A powder sieve has a thin conical cover whose flat rim, 1.5 mm thick, is pressed on a sponge gasket by six hand knobs. This part backs the rim so that the gasket, 3 mm thick, is squeezed to about 2 mm between the knobs too. From the sieve's axis the rim is flat from a radius of 282 to 305 mm. The knobs have M6 studs and 14 mm feet on a radius of 294 mm, at 25°, 90°, 155°, 205°, 270° and 335°. The sieve vibrates at 3,000 rpm, and the surface is wiped clean at every colour change. Make 200 a year.

Between knobs the rim spans up to 65°, an arc of 333 mm, and 1.5 mm sheet could lift there and let powder out. A flat 4 mm ring on top makes rim and ring together about 20 times as stiff as the rim alone: (4³ + 1.5³) / 1.5³, even before the weld joins them.

The ring runs from a radius of 284 to 305 mm. Its inner edge stays 2 mm clear of the cover's bend, its outer edge is flush with the rim, and the 14 mm knob feet lie wholly on it. Six 9 mm holes pass the M6 studs with 1.5 mm all round, which allows for distortion from welding.

It is laser cut from stainless 304, which wipes clean without paint, then welded to the cover and polished with it.

The part in CadQuery (millimetres):

```python
"""Cone ring."""

import math
import cadquery as cq

CLEAR = {3: 3.4, 4: 4.5, 5: 5.5, 6: 6.6, 8: 9, 10: 11, 12: 13.5, 16: 17.5}
SIEVE_R = 280
SIEVE_RIM = 305
KNOB_PCD = 588
KNOB_ANGLES = (25, 155, 205, 335, 90, 270)
SIEVE_RING_T, SIEVE_RING_R = 4, SIEVE_R + 4  # thickness and inner radius of the ring

KNOBS = [(KNOB_PCD / 2 * math.cos(math.radians(a)), KNOB_PCD / 2 * math.sin(math.radians(a))) for a in KNOB_ANGLES]
t = SIEVE_RING_T
hole = CLEAR[8]

rim = (
    cq.Workplane("XY")
    .circle(SIEVE_RIM)
    .circle(SIEVE_RING_R)
    .extrude(t)
    .cut(cq.Workplane("XY").pushPoints(KNOBS).circle(hole / 2).extrude(t))
)

result = rim
```
